An aluminium heater block at up to 200 °C hangs on a painted steel panel by two M5 screws. A thin reflector stands between block and panel, and another in front of the block. Round each screw, something must keep a gap of 6 mm on both sides of the rear reflector and behind the front one, and pass little heat. Block and valves weigh up to 40 N. The screws run in slots 7 mm long and 5.5 mm wide, since the block grows by up to 0.5 mm at each screw. Each machine has six such places, which makes 180 pieces a year.

PEEK bears 200 °C continuously and conducts only about 0.25 W/m·K. But it softens above about 143 °C, and at the hot block it would creep under a fully tightened M5 screw, whose 5 kN or so put 56 MPa on the sleeve. So the screws must be tightened to only 0.4 N·m, which gives about 400 N or 4.5 MPa and lets the joint slide, and be set with thread-locking compound for 230 °C, so that they don't unscrew if the sleeves settle a little. PTFE would stand the heat but creep even under that light load.

The spacer is a sleeve turned from rod: 12 mm outside, 5.5 mm inside, 6 mm high. Its section is 89 mm². Two in a row between block and panel, with 150 K across them, pass 0.25 x 89e-6 x 150 / 0.012 = 0.3 W, so most of what still leaks goes through the steel screw.

The 12 mm diameter bridges the 7 mm slot with 2.5 mm to spare at each end, and still covers it after the block has moved by 0.5 mm. The ends are flat and smooth, so the joint can slide there. The same piece serves all three gaps.

The part in FreeCAD (millimetres):

```python
"""Block spacer."""

import FreeCAD as App
import Part
from FreeCAD import Vector

CLEAR = {3: 3.4, 4: 4.5, 5: 5.5, 6: 6.6, 8: 9, 12: 12.5}
POST_D = 12
REFLECTOR_GAP = 6

outer = POST_D
inner = CLEAR[5]
high = REFLECTOR_GAP

result = Part.makeCylinder(outer / 2, high).cut(Part.makeCylinder(inner / 2, high))
Part.show(result)
```
